An outdoor water chiller draws cold refrigerant vapour into its compressor through a steel pipe. One straight piece of that pipe climbs at 38° from the compressor's stop valve to an elbow and needs insulating.

- The pipe is 133 mm in outside diameter. From the valve's weld end to the start of the elbow it is 420 mm long, and all of that is to be covered.
- The vapour is at about 2 °C and the air at up to 35 °C. Keep the outside warm enough that dew is rare.
- The pipe is welded and pressure-tested before it is insulated, so the cover must go on from the side.
- It carries no load, but stands outdoors all year.
- 60 are needed a year.

The pipe can't be threaded through a closed sleeve once it is welded in, so I cut the cover from flat elastomeric foam, wrap it round and glue it. That needs no mould for 60 a year.

It is 133 mm inside, to lie on the steel without an air gap, and 420 mm long, to meet the valve and the elbow.

The thickness is 15 mm, which makes it 163 mm outside. With foam of 0.036 W/mK the wall resists 0.46 m²K/W and the air film about 0.11. Of the 33 K between vapour and air, 33 × 0.11 / 0.57 = 6 K lie in the film, so the surface is at about 29 °C. Dew then forms only above roughly 70% humidity. With 10 mm it would start at about 60%. In damper air the cover will sweat, which I accept.

Sunlight makes bare foam brittle and cracks it, so it would not last outdoors. Once the glue has cured, the cover therefore gets two coats of the foam maker's weatherproof paint. The paint weathers too, and is renewed where it has worn.

The part in build123d (millimetres):

```python
"""Slanting neck lagging; painted against sunlight once it is glued on."""

from math import cos, radians, sin, tan
from build123d import *

COMPRESSOR_X, COMPRESSOR_Y, COMPRESSOR_Z = {1: 1500, -1: -465}, -700, 562
MALE_Z = -85
GASKET_T = 1  # filled PTFE sheet, seated at 15 MPa or more
SUCTION_X = -1010
SUCTION_VALVE_REACH = 140
EVAP_Y = 250
EVAP_Z = 635
SHELL_END = 1700
TUBE_SHEET_T = 35
HEAD_DEEP = 110
HEAD_OUTLET = (100, 195)  # y and z of the suction port
HEAD_X = SHELL_END + TUBE_SHEET_T + 2 * GASKET_T
HEAD_FACE = HEAD_X + HEAD_DEEP + 30
ACC_X = 2950
ACC_NOZZLE_Y = (-455, -45)
ACC_FLANGE_Z = 680
FLANGE_CAP_TOP = 70
SUCTION_D = 133
SUCTION_R = 127
RETURN_RISER_X, RETURN_Z = 2330, 1230
SUCTION_TILT, SUCTION_TOP_Z, SUCTION_DROP_X, NECK_LAGGING_T = {1: 20, -1: 38}, 900, 2290, 15
CUT = Mode.SUBTRACT
BOTH, HANDS = (1, -1), {1: "Right", -1: "Left"}


def polar(r, angle):
    return r * cos(radians(angle)), r * sin(radians(angle))


def return_route(s):
    """Evaporator head to accumulator."""
    y, z = EVAP_Y + s * HEAD_OUTLET[0], EVAP_Z + HEAD_OUTLET[1]
    return [(s * HEAD_FACE, y, z), (s * RETURN_RISER_X, y, z), (s * RETURN_RISER_X, y, RETURN_Z),
            (s * ACC_X, ACC_NOZZLE_Y[1], RETURN_Z), (s * ACC_X, ACC_NOZZLE_Y[1], ACC_FLANGE_Z + GASKET_T)]


def suction_route(s):
    """Suction valve to accumulator. On the left (s = -1) it begins with the slanting neck."""
    valve, y = Vector(COMPRESSOR_X[s] + SUCTION_X - SUCTION_VALVE_REACH, COMPRESSOR_Y, COMPRESSOR_Z + MALE_Z), ACC_NOZZLE_Y[0]
    z = SUCTION_TOP_Z - 2 * SUCTION_R * (s > 0)
    back, step = valve.Y + (z - valve.Z) / tan(radians(SUCTION_TILT[s])), SUCTION_DROP_X if s > 0 else valve.X - 2 * SUCTION_R
    return [valve + (0, *polar(SUCTION_VALVE_REACH, SUCTION_TILT[s])), (valve.X, back, z), (step, back, z), (step, back if s > 0 else y, SUCTION_TOP_Z),
            (s * ACC_X, y, SUCTION_TOP_Z), (s * ACC_X, y, ACC_FLANGE_Z + GASKET_T)]


def steel_runs(s):
    """Route of each welded line, and the names of its straight tubes; None where elbow meets elbow."""
    suction = ("Suction neck", "Right suction main", None, "Suction bridge") if s > 0 else ("Slanting neck", None, "Suction offset", "Left suction main")
    return {"suction": (suction_route(s), (*suction, "Suction drop")),
            "return": (return_route(s), ("Return neck", "Return riser", f"{HANDS[s]} return main", "Return drop"))}


def straights(route):
    """Both ends of each tube between the elbows."""
    legs = [(Vector(a), Vector(b)) for a, b in zip(route, route[1:])]
    return [(a + (b - a).normalized() * (SUCTION_R * (k > 0)), b + (a - b).normalized() * (SUCTION_R * (k < len(legs) - 1))) for k, (a, b) in enumerate(legs)]


def straight_length(name):
    return next((b - a).length for s in BOTH for route, names in steel_runs(s).values() for tube, (a, b) in zip(names, straights(route)) if tube == name)


def lagging_length(name):
    """On a drop it ends on the flange cap."""
    return straight_length(name) - FLANGE_CAP_TOP * name.endswith("drop")


outside = SUCTION_D + 2 * NECK_LAGGING_T
inside = SUCTION_D
length = lagging_length('Slanting neck')
bolts = ()
bolt_d = 0

with BuildPart() as piece:
    with BuildSketch(Plane.YZ):
        Circle(outside / 2)
        if inside:
            Circle(inside / 2, mode=CUT)
        if bolts:
            with Locations(*bolts):
                Circle(bolt_d / 2, mode=CUT)
    extrude(amount=length)

result = piece.part
```
